This is the finger piece on the end of a flat steel lever that shifts a plate carrier on a laboratory deck. The lever ends in a tongue 6 mm wide, 3.6 mm thick and 12 mm long. Taking the tongue's underside as zero, the deck's surface lies 3 mm below and the carrier's top 17.5 mm above; the carrier's end wall stands 11 mm behind the root of the tongue. A finger pushes the piece sideways with a few newtons, 50 N at worst, and it swings 13° each way without touching the deck. Gloved hands use it and it is wiped with ethanol; make 800 a year.

A gloved finger needs a face that it can find beside a loaded carrier. So the grip is an upright block, 16 x 12 mm and 20 mm high, whose top stands 1.2 mm above the carrier. Its underside keeps 1.7 mm off the deck.

It is printed in PA12 powder and painted, which needs no mould for so small a piece. All outer edges are rounded by 1.2 mm.

A blind socket, 6.4 x 4 mm and 12.3 mm deep, slips over the tongue with 0.2 mm all round for adhesive. The socket's side walls are 2.8 mm thick, and they take the sideways push directly. Only 1.1 mm remains below the tongue, and a push high on the grip loads this floor too, since it tips the block about the tongue: 50 N at the very top, 17 mm above the tongue's middle, make 0.85 N m. Even if the adhesive took none of it, the tongue's edges, 6 mm apart, would press with 140 N and shear the floor, 12 x 1.1 mm, at 11 MPa; PA12 bears twice that. The closed outer end, 3.7 mm thick, hides the steel.

CAD program (CadQuery, mm):

```python
"""Lever grip. z = 0 is the tongue's underside; x runs outward along the lever from the carrier's middle, so the tongue's root lies at x = 86."""

import cadquery as cq

LEVER_T = 3.6
LEVER_TIP_W = 6
LEVER_END = 98
GRIP_X, GRIP_W, GRIP_Z = (86, 102), 12, (-1.3, 18.7)

pocket = cq.Workplane("XY", origin=(GRIP_X[0], 0, -0.2)).box(
    LEVER_END + 0.3 - GRIP_X[0], LEVER_TIP_W + 0.4, LEVER_T + 0.4, centered=(False, True, False)
)

grip = (
    cq.Workplane("XY", origin=(GRIP_X[0], 0, GRIP_Z[0]))
    .box(GRIP_X[1] - GRIP_X[0], GRIP_W, GRIP_Z[1] - GRIP_Z[0], centered=(False, True, False))
    .edges()
    .fillet(1.2)
    .cut(pocket)
)

result = grip
```
